The arm of a toy loader swings on this piece, which turns by hand about an upright M4 screw and stays where it is left. 20,000 a year, indoors.

Datum: the screw's axis, at the piece's mid-height.
- Washers of 9 mm clamp it with 210 N, at 2.2 above and 2.1 below. In plastic, keep the pressure under 5 MPa, against creep.
- The mast stands 6.5 mm behind the axis on two round plastic sockets, 10.5 apart. Their ends are 5.4 across, widen by 1.5 degrees a side and rest 0.7 above the datum.
- An M3 screw enters each socket from below. Through a disc spring and a 7 mm washer it clamps the piece to the socket's end with 125 N.
- The lowered arm rests on the piece 3.2 above the datum, about 15 mm in front of the axis.
- The tip of a fixed M3 screw, 2.3 across, props it from below at every angle. It is 3.2 under the datum, with its centre 14.1 from the axis.
- The arm tilts it with up to 200 N mm.

The prop must touch at every angle and the arm must find a stop in front, so the piece is a disc with a rim. It is 32 mm across and 6.4 high, which puts the rim's faces at 3.2 above and below. The lower face starts 14.3 from the axis, so the outer 0.95 mm of the prop's tip bears on it.

Creep sets the hub. At 9.2 mm across it backs the whole washer: 210 N on about 45 mm² is 4.7 MPa. The web is 2.4 thick, since it takes the mast's tilt between two screws.

The clamp under the sockets is too hard at 125 N: on the 14.6 mm² between a socket's end and the web that is 8.6 MPa, over the 5 allowed. No shape of this piece cures it, since even a socket's whole end, 22.9 mm² without a hole, would bear 5.5 MPa. The mast's designer is therefore asked for softer disc springs under both screws: 70 N a screw in place of 125, which gives 4.8 MPa. The sockets then lift only at 2 x 70 x 2.7 = 378 N mm, against the arm's 200.

Each socket also stands in a cup 2.5 deep, with 0.125 play all round, which catches it if its screw works loose. The cup's bore is 5.65 at the floor and widens with the socket's own 1.5 degrees. Ribs 3 wide tie both cups to the hub. The screws pass through round 3.25 mm holes, and four hexagonal holes fill the rest of the ring.

Everything draws straight up or down, so a two-plate mould makes it in PP.

The part in CadQuery (millimetres):

```python
"""Turntable. The mast stands on its +Y side, where two of the six holes are round and match the sockets."""

import math
import cadquery as cq

M4_CLEAR = 4.2
DRAFT, EDGE_R = 0.6, 0.4
HOLE_PITCH = 10.5  # of every tapped pair and every pair of sockets in the kit
LEAD_IN = 0.3
WHEEL_D, WHEEL_W, RIM_BORE, WEB_T = 32, 6.4, 28.6, 1.4
TREADS, GROOVE_DEPTH, GROOVE_W, GROOVE_FLOOR = 20, 0.5, 2.3, 1.5
HUB_BORE = 3.25
WEB_HOLES = 6
WEB_HOLE_AF = 2.6
WEB_HOLE_R = 9.3
TABLE_WEB, TABLE_HUB_D, TABLE_HUB_OVER, TABLE_HUB_UNDER = 2.4, 9.2, 2.2, 2.1
TABLE_UNDER = TABLE_WEB - WEB_T / 2
CUP_D, CUP_BORE, CUP_TIE = 7.4, 5.65, 3  # the mast's sockets stand in two cups, which ribs tie to the hub
SOCKET_DRAFT = 1.5
PIVOT_AT = -6.5


def lean(depth, degrees=DRAFT):
    """How far a drafted face moves in over that depth."""
    return depth * math.tan(math.radians(degrees))


def cone(r1, r2, height, at=(0, 0, 0), side=1):
    """A cone that rises from that point, or hangs from it with side=-1."""
    return cq.Workplane(obj=cq.Solid.makeCone(r1, r2, height, cq.Vector(*at), cq.Vector(0, 0, side)))


def disc(web_under, hub_d, hub_over, hub_under, bore):
    """A treaded rim about Z with its middle on z = 0, a web and a hub."""
    hubs = (1, hub_over), (-1, hub_under)
    r = WHEEL_D / 2
    groove = [
        (r - GROOVE_DEPTH, -GROOVE_FLOOR / 2),
        (r, -GROOVE_W / 2),
        (r, GROOVE_W / 2),
        (r - GROOVE_DEPTH, GROOVE_FLOOR / 2),
        (r - GROOVE_DEPTH, -GROOVE_FLOOR / 2),
    ]
    turns = [cq.Location((0, 0, 0), (0, 0, 1), (i + 0.5) * 360 / TREADS) for i in range(TREADS)]
    tread = cq.Sketch().circle(r).push(turns).polygon(groove, mode="s").reset().clean()
    body = cq.Workplane().placeSketch(tread).extrude(WHEEL_W / 2, taper=DRAFT).mirror("XY", union=True)

    for side, web in ((1, WEB_T / 2), (-1, web_under)):
        dish = cone(RIM_BORE / 2 - lean(WHEEL_W / 2, 2), RIM_BORE / 2, WHEEL_W / 2 - web, (0, 0, side * web), side)
        body = body.cut(dish.edges("<Z" if side > 0 else ">Z").fillet(EDGE_R))

    for side, height in hubs:
        body = body.union(cone(hub_d / 2 + lean(height, 1), hub_d / 2, height, side=side))
    body = (
        body.edges()
        .filter(lambda e: e.geomType() == "CIRCLE" and hub_d / 2 + 0.001 < e.radius() < hub_d)
        .fillet(EDGE_R)
    )

    for side, height in hubs:
        body = body.cut(cone(bore / 2, bore / 2 + lean(height), height, side=side))
    # the lead-in runs round the bore and along the ends of the tread grooves
    return (
        body.edges()
        .filter(lambda e: e.geomType() == "CIRCLE" and e.radius() < bore / 2 + LEAD_IN and abs(e.Center().z) > WEB_T)
        .chamfer(LEAD_IN)
    )


table, pitch = disc(TABLE_UNDER, TABLE_HUB_D, TABLE_HUB_OVER, TABLE_HUB_UNDER, M4_CLEAR), 360 / WEB_HOLES
cups, height = [(side * HOLE_PITCH / 2, -PIVOT_AT) for side in (-1, 1)], (WHEEL_W - WEB_T) / 2

for x, y in cups:
    tie = (
        cq.Workplane(origin=(0, 0, WEB_T / 2))
        .transformed(rotate=(0, 0, math.degrees(math.atan2(y, x))))
        .center(TABLE_HUB_D / 2, 0)
        .rect(CUP_TIE / 2, CUP_TIE)
        .extrude(TABLE_HUB_OVER - WEB_T / 2 - LEAD_IN, taper=1)
    )
    table = table.union(tie)
for x, y in cups:
    table = table.union(cone(CUP_D / 2 + lean(height, 1), CUP_D / 2, height, (x, y, WEB_T / 2)))
for x, y in cups:
    table = table.cut(cone(CUP_BORE / 2, CUP_BORE / 2 + lean(height, SOCKET_DRAFT), height, (x, y, WEB_T / 2)))

web_holes = (
    cq.Workplane()
    .polarArray(WEB_HOLE_R, 180, pitch, WEB_HOLES - 2, fill=False)
    .polygon(6, WEB_HOLE_AF / math.cos(math.pi / 6))
    .extrude(TABLE_WEB, both=True)
)
cup_holes = cq.Workplane().pushPoints(cups).circle(HUB_BORE / 2).extrude(TABLE_WEB, both=True)

result = table.cut(web_holes).cut(cup_holes)
```
